This panel closes one long side of a benchtop water bath's cabinet and carries half the weight above it. Each bath has one on the left and one on the right; at 300 baths a year we need 600.

Measure from the cabinet's centreline, the panel's front end (y = 0) and the base's underside (z = 0).
- Base: rim 20 mm high, outer face 139 mm from the centreline, from y = 4 to 350, spot-welded to the panel.
- Deck: underside at z = 317. Its edge hangs outside the panel, inner face at 140.5 mm.
- Deck and hood: M4 screws from above, 132 mm out, at y = 266 and 342.
- Bulkhead, on 8 mm spacers that seat at y = 0, and rear panel at y = 354: M4 screws 131 mm out, at z = 125 and 275.
- The lagged tank, 242 mm wide, is lowered between the two panels.

Load: at most 175 N downwards, half the weight of the whole bath with its tank brim-full. Expect splashes and wiping with 70% ethanol.

The panel has to join base, deck, bulkhead and rear panel within the 1.5 mm between the base's rim and the deck's edge. I use 1 mm DC01 sheet, laser-cut, folded, spot-welded to the base's rim and only then powder-coated. Strength is no issue: 175 N on 354 × 1 mm is 0.5 MPa.

Flanges 17 mm deep at the top, front and rear stiffen the sheet and give the neighbours flat seats. They leave 246 mm between the two panels, so the tank passes with 2 mm a side. The end flanges stop 1 mm below the top one, which keeps the folds from colliding.

An M4 thread cut in 1 mm sheet would have barely one and a half turns, so the screw holes are 5.4 mm, for self-clinching nuts.

The top has four holes, 89 and 165 mm either way from mid-length, and both end flanges are drilled alike. Turned end for end, the same panel therefore fits the other side. Two top holes stay empty under the deck.

The part in OpenSCAD (millimetres):

```openscad
// Side panel, drawn as the right-hand one.
// x = 0 is its outer face, 140 mm from the cabinet's centreline; y = 0 is its mid-length,
// 177 mm behind its front end; z = 0 is the base's underside.

$fn = 96;

T = 1;
PLATE = 3;
CLINCH = 5.4;
WIDTH = 280;
DEPTH = 400;
FOOT_H = 20;
DECK_Z = 338;
HALF = WIDTH / 2;
WALL_H = DECK_Z - T - FOOT_H;
SEAM_Y = 45;
SIDE_L = DEPTH - T - SEAM_Y;
SIDE_Y = (DEPTH - T + SEAM_Y) / 2;
FLANGE = 17;
POST_X = 131;
POST_HEIGHTS = [125, 275];
HOOD_Y = 302;
HOOD_SCREW_X = 132;
HOOD_SCREW_YS = [9, 85];

// Rectangle between two corners, rounded by r.
module rounded(low, high, r) {
    offset(r = r) offset(delta = -r)
        translate(low) square(high - low);
}

// Outline of bent sheet: the metal lies inside the rectangle, the bends are one thickness inside.
module fold(low, high, t) {
    difference() {
        rounded(low, high, 2 * t);
        rounded(low + [t, t], high - [t, t], t);
    }
}

// Round holes to that depth on both sides of the XY plane.
module bore(points, d, depth = PLATE) {
    for (point = points)
        translate(point) cylinder(d = d, h = 2 * depth, center = true);
}

y = SIDE_L / 2;

// the same panel serves left and right
difference() {
    union() {
        // wall with its front and back flanges
        linear_extrude(height = WALL_H - 2 * T)
            intersection() {
                fold([-2 * FLANGE, -y], [0, y], T);
                translate([-FLANGE, -y]) square([FLANGE, SIDE_L]);
            }

        // wall with its top flange
        rotate([90, 0, 0])
            linear_extrude(height = SIDE_L - 4 * T, center = true)
                intersection() {
                    fold([-2 * FLANGE, -FLANGE], [0, WALL_H], T);
                    translate([-FLANGE, 0]) square([FLANGE, WALL_H]);
                }
    }

    translate([0, 0, WALL_H])
        bore([for (hole = HOOD_SCREW_YS, s = [-1, 1])
            [HOOD_SCREW_X - HALF, s * (HOOD_Y + hole - SIDE_Y), 0]], CLINCH);

    rotate([90, 0, 0])
        bore([for (z = POST_HEIGHTS) [POST_X - HALF, z, 0]], CLINCH, SIDE_L);
}
```
